The bell is the turning top of a drone's motor and joins three things: a steel magnet ring, the shaft and the propeller hub. From the hub's seat at z = 0 downward, the shaft's press seat is 12.04 mm in diameter and ends at −8.7, with a head that rests on z = 0 and a 0.5 mm fillet under it; the magnet ring, 87 outside and 84.6 inside, has its top at −5; the hub is held by four M3 screws on a 22 mm square; a wave spring, 12.2 mm inside and 15.8 mm outside, stands on the upper bearing, whose top is at −9.5, and needs a gap of 0.8 mm under the bell's foot; the fixed parts reach up to −8 between radii of 10.5 and 23.5 mm, and the windings up to −8.5 as far out as 38.5 mm. It turns at up to 4,440 rpm, in either direction depending on the rotor, bears 6.5 N m of tilt and 6 N m of torque, and has to move cooling air through the windings; 9,000 are needed a year.

The bell has to be light, true and also a fan. Die casting in A380 gives ribs and vents at little extra cost. Spigot, hub seat and shaft bore are then turned, because their common axis sets the air gap and the propeller's run.

The cap is 2.2 mm thick, on eight straight radial ribs. Being straight, they pump air in both directions of spin, so one bell serves every rotor. The air leaves through eight vents, each 22 mm wide, just above the magnet ring; the ribs end on the pillars between them.

An 84.54 mm spigot centres the ring and leaves 0.03 mm all round for adhesive. The shaft's bore is 12 mm H6 in a thick hub, chamfered at the top to clear the shaft's fillet. Four bosses give the M3 screws depth that the thin cap lacks.

The model, in build123d:

```python
"""Bell. The hub's seat, z = 0 in the brief, lies at z = 48 here; up is the same."""

from math import radians, tan
from build123d import *

DRAFT = 1
POST_TOP = 40
SHAFT_D = 12
BEARING_W = 6
BEARING_Z = (10.2, 32.5)
PRELOAD_GAP = 0.8  # a wave spring between bell and upper bearing takes up the stack
BELL_FOOT = BEARING_Z[1] + BEARING_W + PRELOAD_GAP
BELL_R, BELL_RIM, BELL_SEAM, BELL_TOP, RING_T = 43.5, 13, 43, 48, 1.2
BELL_SPIGOT_Z = 40
BELL_WAIST = 1.7
GLUE_GAP = 0.06
BELL_UNDER, BELL_EDGE, VENTS, VENT_W = 45.8, 46.8, 8, 22  # vents under the bell's cap
HUB_SCREWS = [(x, y) for x in (-11, 11) for y in (-11, 11)]


def slope(angle):
    return tan(radians(angle))


def rectangle(x0, x1, y0, y1):
    return [(x0, y0), (x1, y0), (x1, y1), (x0, y1)]


def edges_of(points):
    return list(zip(points, points[1:] + points[:1]))


def anticlockwise(points):
    return points if sum(a[0] * b[1] - a[1] * b[0] for a, b in edges_of(points)) > 0 else points[::-1]


def outline(points, radius=0, plane=Plane.XY):
    with BuildSketch(plane) as sketch:
        Polygon(*anticlockwise(points), align=None)
        if radius:
            fillet(sketch.vertices(), radius)
    return sketch.sketch


def drafted(shape, z0, z1, draft=DRAFT, radius=0):
    """A polygon or sketch at z0, extruded to z1 with its sides leaning in."""
    sketch = outline(shape, radius) if isinstance(shape, list) else shape
    way = 1 if z1 > z0 else -1
    solid = extrude(sketch, abs(z1 - z0), (0, 0, way), mode=Mode.PRIVATE).solid()
    if draft:
        solid = solid.draft(solid.faces().filter_by(Plane.XY, reverse=True), Plane.XY, way * draft)
    return Pos(0, 0, z0) * solid


def pad(shape, z0, z1, draft=DRAFT, radius=0, plane=Plane.XY, mode=Mode.ADD):
    return add(plane.location * drafted(shape, z0, z1, draft, radius), mode=mode)


def spun(profile, plane=Plane.XY, mode=Mode.ADD, arc=360):
    """A profile of (radius, height) revolved about the plane's normal."""
    return add(plane.location * revolve(outline(profile, plane=Plane.XZ), Axis.Z, arc, mode=Mode.PRIVATE), mode=mode)


def peg(at, d, z0, z1, draft=0, plane=Plane.XY, mode=Mode.ADD):
    """A round boss of diameter d at z0 that narrows toward z1."""
    return spun([(0, z0), (d / 2, z0), (d / 2 - abs(z1 - z0) * slope(draft), z1), (0, z1)], Plane(plane.location * Pos(*at)), mode)


def hole(at, d, z0, z1, draft=0, plane=Plane.XY):
    return peg(at, d, z0, z1, draft, plane, Mode.SUBTRACT)


def bell_rim(z):
    return BELL_R - (z - BELL_SEAM) * slope(3)


def bell_casting(stock=0):
    spigot, foot, top = BELL_R - RING_T - GLUE_GAP / 2, BELL_FOOT - stock, BELL_TOP + stock
    with BuildPart() as bell:
        spun([(9.6, foot), (10.1, BELL_UNDER), (spigot - 3.6, BELL_UNDER), (spigot - 2.2, BELL_SEAM), (spigot - 2, BELL_SPIGOT_Z), (spigot + stock, BELL_SPIGOT_Z), (spigot + 1.5 * stock, BELL_SEAM - stock),
              (bell_rim(BELL_SEAM - stock), BELL_SEAM - stock), (bell_rim(BELL_EDGE), BELL_EDGE), (BELL_R - 2.5 - 2 * stock, top), (6.7 + stock, top), (5, BELL_TOP - BELL_WAIST), (5.4, foot)])
        with Locations(*HUB_SCREWS):
            peg((0, 0), 7.4, BELL_UNDER, POST_TOP + 1, 4)
        with PolarLocations(0, VENTS):  # the ribs are a fan: it draws air in at the lower rim and up between the coils, and throws it out of the vents
            pad(rectangle(9.2, spigot - 1.3, -1, 1), BELL_UNDER + 0.5, BELL_SEAM - 1, 4)
        with PolarLocations(0, VENTS, 180 / VENTS):
            pad(rectangle(BELL_R - 12, BELL_R + 2, -VENT_W / 2, VENT_W / 2), BELL_SPIGOT_Z, BELL_UNDER, 4, mode=Mode.SUBTRACT)
    return bell.part


with BuildPart() as bell:
    add(bell_casting())
    hole((0, 0), SHAFT_D, BELL_RIM, BELL_TOP)
    with Locations(*HUB_SCREWS):
        hole((0, 0), 3, POST_TOP, BELL_TOP)

result = bell.part
```
